Design the outer strip of floor for a work platform, one for each long side. The deck is 3,140 long and 2,640 wide.

From the deck's middle:
- A girder 60 wide, centred at 715, carries the inner edge together with the next floor plate.
- Edge tubes 50 wide run round the outside, flush at 1,320 and 1,570. Cross members leave at most 440 clear between them.
- Guardrail spigots, 27 across, drop through the floor into sockets. Along the side they stand at 1,297 from the middle, at ±19.5, ±494.5, ±1,037.5 and ±1,512.5. At each end they stand at ±1,547, at 865.5 and 1,260.5 across.
- Load: 8 kN/m² under stacked goods.
- People grip the outer edge when they climb on.
- Sheets up to 2 x 4 m can be cut. 24 are needed a year.

The strip runs from the girder's centreline to the deck's outer face, 605 x 3,140, so each floor plate gets 30 mm of girder to be welded to. It fits the sheet limit in one piece, with no cross seam.

I use 4 mm S235. A strip of floor held at both ends over the 440 gap sees 0.008 x 440² / 12 = 129 N mm per mm of width, and 129 / 2.67 = 48 MPa. The plate needs no ribs of its own.

Twelve 30 mm holes let the spigots through with 1.5 mm all round, so the sockets below locate the rails and the floor never binds on them. The hole pattern is the same when turned end for end, so one blank serves both sides. A 0.4 mm chamfer on the outline, on both faces, takes the sharpness off for hands.

CAD program (build123d, mm):

```python
"""Side deck plate."""

from build123d import *

POST_AT = (1495, 715)
DECK_L = 3140
DECK_W = 2640
DECK_T = 4
FENCE_TUBE = (35, 35, 2, 4)
FENCE_IN = 23
FENCE_GAP = 4
SIDE_PANEL, END_PANEL = (1528, 440), (1276, 360)  # length, clear width of the outer bays
SPIGOT_HOLE = 30
SIDES = (-1, 1)
EDGE_BREAK, HAND_RIM = 0.4, 200  # chamfer on cut edges that a hand meets; shortest rim of an opening that takes a hand


def holes(d, *points):
    with Locations(*points):
        Circle(d / 2, mode=Mode.SUBTRACT)


def break_edges(plate):
    """Chamfers the outline and the large openings of a flat plate, on both faces."""
    rims = [rim for face in plate.faces().filter_by(Plane.XY) for rim in face.wires() if rim.length > HAND_RIM]
    chamfer([edge for rim in rims for edge in rim.edges()], EDGE_BREAK)


TUBE_W = FENCE_TUBE[0]


def spigots(panel, gate=False):
    """Where the posts and uprights of four frames stand, from the middle of a deck edge; a gate's meeting posts have no spigots."""
    length, bay = panel
    return [s * (FENCE_GAP / 2 + x) for s in SIDES for x in (TUBE_W / 2, 1.5 * TUBE_W + bay, length - 1.5 * TUBE_W - bay, length - TUBE_W / 2)[gate:]]


y0 = POST_AT[1]
y1 = DECK_W / 2

spots = [(x, s * (DECK_W / 2 - FENCE_IN)) for s in SIDES for x in spigots(SIDE_PANEL)] + [(s * (DECK_L / 2 - FENCE_IN), y) for s in SIDES for y in spigots(END_PANEL, s < 0)]
with BuildPart() as plate:
    with BuildSketch():
        with Locations((0, (y0 + y1) / 2)):
            Rectangle(DECK_L, y1 - y0)
        holes(SPIGOT_HOLE, *[p for p in spots if y0 < p[1] < y1])
    extrude(amount=DECK_T)
    break_edges(plate)

result = plate.part
```
